The rack on our mobile robot has a shroud. This piece is its lower layer on the far side, from the cabinet's flank round to the back.

Coordinates start on the floor under the robot's middle: x rearward, y to the far side, z up.

- The cabinet's flank is the plane y = 280, with an M4 thread at x = 325, z = 643.
- The rack's shelves end at y = 275.
- The shroud's rear wall has a side face at y = 150, between x = 405 and 450, which your piece meets and is held by.
- A bent ledge sits on your upper edge. Its underside runs level at z = 692 from x = 78 to 149, climbs straight to x = 365, z = 1010, then runs level to x = 418. Behind that, the shroud's upper layer comes down to z = 1010; its rear leg has its outer face at x = 446.
- An antenna, 58 mm across, stands out of the flank at x = 112, z = 645.
- Keep above z = 600 for the fan's outlet.

It takes knocks and leaning hands. One a robot, 100 a year.

The piece links three neighbours round a corner, so it is one sheet: 1.5 mm DC01 steel, laser-cut flat and rolled to a 60 mm outer radius. Its inner face lies on the cabinet at y = 280 and passes the shelves with 5 mm of air. The rear leg runs at x = 446 and ends square against the rear wall's side, ready for a weld.

The upper edge follows the ledge's underside, then goes on level at z = 1010 to the end of the rear leg, where it meets the upper layer flush. Its corners are rounded by 3 and 1.5 mm to match the ledge's bends, so the weld gap stays even.

Below, the sheet starts at z = 613. Ahead of x = 146 only a tongue 12 mm high goes on to x = 78, to carry the ledge's front. This leaves the antenna 5 mm behind and 6 mm above, with a 30 mm radius in the inner corner. One 4.5 mm hole takes the screw into the cabinet. Edges are broken by 0.3 mm.

The part in CadQuery (millimetres):

```python
"""Far lower cheek."""

import cadquery as cq

CLEAR = {2.5: 2.9, 3: 3.4, 4: 4.5, 5: 5.5, 6: 6.6, 8: 9, 10: 11}
EDGE_BREAK = 0.3  # on the cut edges of the body's panels and plates
HALF_W = 280
SKIN = 1.5
SHROUD_Z = (613, 1236)
SHROUD_X = 450
CHEEK_X = 446
WALL_HALF = 150
CHEEK_Y = 315
LOWER_R = 60
CHEEK_FRONT = 78
LOWER_FRONT = 146
CHEEK_SCREW = (325, 643)
STEP = [(CHEEK_FRONT, 692), (149, 692), (365, 1010), (SHROUD_X, 1010)]


def outline_prism(points):
    """A prism across the body through corners (x, z), or (x, z, radius) where they are rounded."""
    body = cq.Workplane("XZ").polyline([p[:2] for p in points]).close().extrude(CHEEK_Y, both=True)
    for x, z, radius in (p for p in points if len(p) > 2):
        body = body.edges(cq.NearestToPointSelector((x, 0, z))).fillet(radius)
    return body


def to_break(edge):
    """The edges of the outline on both faces of the sheet, without round holes, edges across the sheet and bend lines."""
    across = edge.geomType() == "LINE" and edge.Length() < 1.1 * SKIN
    bend_line = edge.Length() > height - 1 and edge.Center().y > WALL_HALF + 1
    return not (edge.IsClosed() or across or bend_line)


tongue = STEP[0][1] - 12
height = STEP[2][1] - SHROUD_Z[0]
outer_y = HALF_W + SKIN

# The bent sheet
part = (
    cq.Workplane("XY", origin=(0, 0, SHROUD_Z[0]))
    .moveTo(CHEEK_X, WALL_HALF)
    .lineTo(CHEEK_X, outer_y - LOWER_R)
    .tangentArcPoint((CHEEK_X - LOWER_R, outer_y), relative=False)
    .lineTo(CHEEK_FRONT, outer_y)
    .lineTo(CHEEK_FRONT, HALF_W)
    .lineTo(CHEEK_X - LOWER_R, HALF_W)
    .tangentArcPoint((CHEEK_X - SKIN, outer_y - LOWER_R), relative=False)
    .lineTo(CHEEK_X - SKIN, WALL_HALF)
    .close()
    .extrude(height)
)

# Its outline, seen from the side
part = part.intersect(
    outline_prism(
        [
            (CHEEK_FRONT, tongue),
            (LOWER_FRONT, tongue, 30),
            (LOWER_FRONT, SHROUD_Z[0], 3),
            (SHROUD_X, SHROUD_Z[0]),
            STEP[3],
            (*STEP[2], SKIN),
            (*STEP[1], 2 * SKIN),
            STEP[0],
        ]
    )
)

# Screw hole
part = part.cut(
    cq.Workplane("XZ", origin=(CHEEK_SCREW[0], outer_y + 1, CHEEK_SCREW[1]))
    .circle(CLEAR[4] / 2)
    .extrude(SKIN + 2)
)

# It is too large to tumble, so its flat blank is brushed; the brushed round is drawn as a chamfer
part = part.edges().filter(to_break).chamfer(EDGE_BREAK)

result = part
```
